A belt housing is closed by a large sheet cover, 112 x 231 mm, held by one screw in its middle. Something inside must reach from the housing's back wall to the cover and take that screw.

From the back wall's inner face to the cover's inner face is 54.9 mm. An M6 screw comes through the back wall and reaches 12 mm in; the cover's M6 screw reaches 11.4 mm in from the other end. The post stands between two pulleys, inside the running belt, with 15 mm of clear radius round its axis. It carries only the screws' pull, but the cover comes off whenever the belt is changed, in workshops that may be damp. Make 400 a year.

The cover's screw will be undone many times, so the thread should be steel; an aluminium one would wear sooner. Free-cutting bar turns and taps quickly.

A plain round post is enough. At 12 mm in diameter it leaves 3 mm of wall round an M6 thread and stays 9 mm clear of the nearest moving part. Its length is 54.9 mm, so the cover is drawn down onto a solid end and does not bow inward.

Both ends are alike, so it cannot go in the wrong way round. Each has 14 mm of full thread, 2 mm more than the longer screw needs, in a hole drilled 17 mm deep to give the tap room. Nearly 21 mm stays solid in between. The end edges are bevelled by 0.5 mm, and the post is zinc plated against damp.

CAD program (build123d, mm):

```python
"""Standoff."""

from build123d import *

LEAD_IN = 0.5
PITCH = {3: 0.5, 4: 0.7, 5: 0.8, 6: 1.0}  # ISO metric coarse
HOUSING_D = 65.9
BACK_T = 8
FRONT_T = 3
STANDOFF_D = 12
STANDOFF_L = HOUSING_D - BACK_T - FRONT_T
STANDOFF_THREAD = 14
LOW, HIGH = (Align.CENTER, Align.CENTER, Align.MIN), (Align.CENTER, Align.CENTER, Align.MAX)
UP = (0, 0, 1)
DOWN = (0, 0, -1)


def on(normal, points):
    """Places on a face that looks along normal."""
    return Locations(*[Plane(p, z_dir=normal).location for p in points])


def hole(d, depth):
    Cylinder(d / 2, depth, align=HIGH, mode=Mode.SUBTRACT)


def tapped(d, depth):
    """A blind thread, drilled three pitches deeper."""
    hole(d, depth)
    hole(d - PITCH[d], depth + 3 * PITCH[d])


with BuildPart() as standoff:
    Cylinder(STANDOFF_D / 2, STANDOFF_L, align=LOW)
    chamfer(standoff.edges().filter_by(GeomType.CIRCLE), LEAD_IN)
    for z, normal in ((0, DOWN), (STANDOFF_L, UP)):
        with on(normal, [(0, 0, z)]):
            tapped(6, STANDOFF_THREAD)

result = standoff.part
```
